The rear cover of a small motor's encoder. Datum: its seat on the metal base, and the middle of its outline.

- The base has a 13.2 x 18.2 locating step, 1 long, then a rubber gasket that wants a 13.4 x 18.4 wall around it.
- Two M1.6 threads, their mouths 5.3 behind the seat, at (4.2, -6.7) and (-4.2, 6.7).
- Recesses in each side of the base, 3.7 long forward of the seat: 2.7 high at 2.3 above the middle, 2.5 high at 2.65 below.
- Inside: boards 11.2 x 16.2, with two corners cut away where screws run to those threads, and a plugged connector, to 20.7; a steel lining 0.5 thick, to 21.3; a cable sleeve's 6.5 flange from 23.8.
- The cable's grommet needs a 5 mm hole in a 0.8 wall, in the middle of the rear.
- Trapped air must escape while the cover slides on; a plug for a 2.4 hole then shuts it.

A hand may press down with 100 N at 21.9. IP42, 40 °C air. Keep within 17 x 22. 4,000 a year.

I mould this box in flame-retardant PBT with 30 % glass. It is 15 x 20 outside and 25.9 long, with 0.8 walls, the thickness that the grommet wants and the gasket's wall allows. Both faces draw at 0.5°.

The hand load gives 2,190 N mm at the seat. Over a section modulus of about 300 mm³ that is 7 MPa.

Two long screws hold it from the rear. Each bears on a floor 1.2 thick at the bottom of a 4 mm square well, 2.8 deep. The wells sink the heads, and core out the bosses so that these don't leave sink marks. The bosses begin at 21.9, behind the steel lining.

Two tabs a side, 3.3 long and 0.8 thick, enter the base's recesses with 0.2 above and below.

The 2.4 vent is in the top near the rear, at 23.2, and needs the mould's only slide. Outer edges at the rear are R0.5.

The model, in CadQuery:

```python
"""Cover, drawn as seen from behind. Z runs rearward from its seat; Y runs up from the motor's shaft, which lies 2.7 (COVER_Y) below the middle of the outline.

A name that ends in _AT is a station, measured rearward from the motor's flange face; the seat is at COVER_AT.
"""

import math
import cadquery as cq

EDGE = 0.2
FREE_D = 1.8  # clearance for M1.6
COVER_AT = 28.1
COVER_END_AT = 54
COVER_W, COVER_H, COVER_R = 15, 20, 1
COVER_Y = 2.7
COVER_EDGE_R = 0.5
COVER_WALL = 0.8
COVER_DRAFT = 0.5
TAB_L = 3.3
TABS = ((5.0, 2.3), (0.05, 2.1))  # middle, height
TAB_R = 0.25
COVER_SCREW_X = 4.2
COVER_SCREW_Y = 6.7
COVER_BOSS_AT, COVER_BOSS_FLOOR = 50, 1.2
COVER_WELL_W, COVER_WELL_R, COVER_WELL_OFF = 4, 0.6, 0.3
PLUG_X, PLUG_AT = 3.8, 51.3
PORT_D = 2.4
CAST_DRAFT = 1
GROMMET_HOLE_D = 5


def slope(angle):
    return math.tan(math.radians(angle))


COVER_HOLES = [(way * COVER_SCREW_X, COVER_Y - way * COVER_SCREW_Y) for way in (1, -1)]
COVER_WELLS = [(way * (COVER_SCREW_X + COVER_WELL_OFF), COVER_Y - way * (COVER_SCREW_Y + COVER_WELL_OFF)) for way in (1, -1)]
ROOM_W, ROOM_H, ROOM_R = COVER_W - 2 * COVER_WALL, COVER_H - 2 * COVER_WALL, 0.5
PLUG_Y = COVER_Y + COVER_H / 2 - (PLUG_AT - COVER_AT) * slope(COVER_DRAFT)


def rounded_rects(points, width, height, radius):
    """A sketch with a round-cornered rectangle about each point"""
    return cq.Sketch().push(points).rect(width, height).reset().vertices().fillet(radius).reset()


def cover_room():
    """The cover's inside, with a boss for a screw in two opposite corners"""
    deep, boss = COVER_END_AT - COVER_AT - COVER_WALL, COVER_BOSS_AT - COVER_AT
    room = (
        cq.Workplane("XY")
        .placeSketch(rounded_rects([(0, COVER_Y)], ROOM_W, ROOM_H, ROOM_R))
        .extrude(deep, taper=COVER_DRAFT)
        .faces(">Z")
        .edges()
        .fillet(EDGE)
    )
    middles = [(x + way * COVER_WALL, y - way * COVER_WALL) for way, (x, y) in zip((1, -1), COVER_WELLS)]
    boss_w = COVER_WELL_W + 4 * COVER_WALL
    bosses = (
        cq.Workplane("XY", origin=(0, 0, deep))
        .placeSketch(rounded_rects(middles, boss_w, boss_w, COVER_WELL_R + COVER_WALL))
        .extrude(boss - deep, taper=CAST_DRAFT)
    )
    return room.cut(bosses)


length = COVER_END_AT - COVER_AT
well = COVER_END_AT - COVER_BOSS_AT - COVER_BOSS_FLOOR

cover = (
    cq.Workplane("XY")
    .placeSketch(rounded_rects([(0, COVER_Y)], COVER_W, COVER_H, COVER_R))
    .extrude(length, taper=COVER_DRAFT)
    .faces(">Z")
    .edges()
    .fillet(COVER_EDGE_R)
    .cut(cover_room())
)

for middle, height in TABS:
    tabs = (
        cq.Workplane("XY")
        .pushPoints([(way * (COVER_W - COVER_WALL) / 2, middle) for way in (1, -1)])
        .rect(COVER_WALL, height)
        .extrude(-TAB_L, taper=COVER_DRAFT)
    )
    cover = cover.union(tabs)
cover = cover.faces("<Z").edges().fillet(TAB_R)

# screw wells, which core the bosses
wells = (
    cq.Workplane("XY", origin=(0, 0, length))
    .placeSketch(rounded_rects(COVER_WELLS, COVER_WELL_W, COVER_WELL_W, COVER_WELL_R))
    .extrude(-well, taper=CAST_DRAFT)
)
screw_holes = cq.Workplane("XY").pushPoints(COVER_HOLES).circle(FREE_D / 2).extrude(length)
# for the encoder cable's grommet
grommet_hole = cq.Workplane("XY").center(0, COVER_Y).circle(GROMMET_HOLE_D / 2).extrude(length)
# port under the round plug: it vents the cover as it goes over its gasket
port = (
    cq.Workplane("XZ", origin=(PLUG_X, PLUG_Y, PLUG_AT - COVER_AT))
    .circle(PORT_D / 2)
    .extrude(2 * COVER_WALL, both=True)
)

result = cover.cut(wells).cut(screw_holes).cut(grommet_hole).cut(port)
```
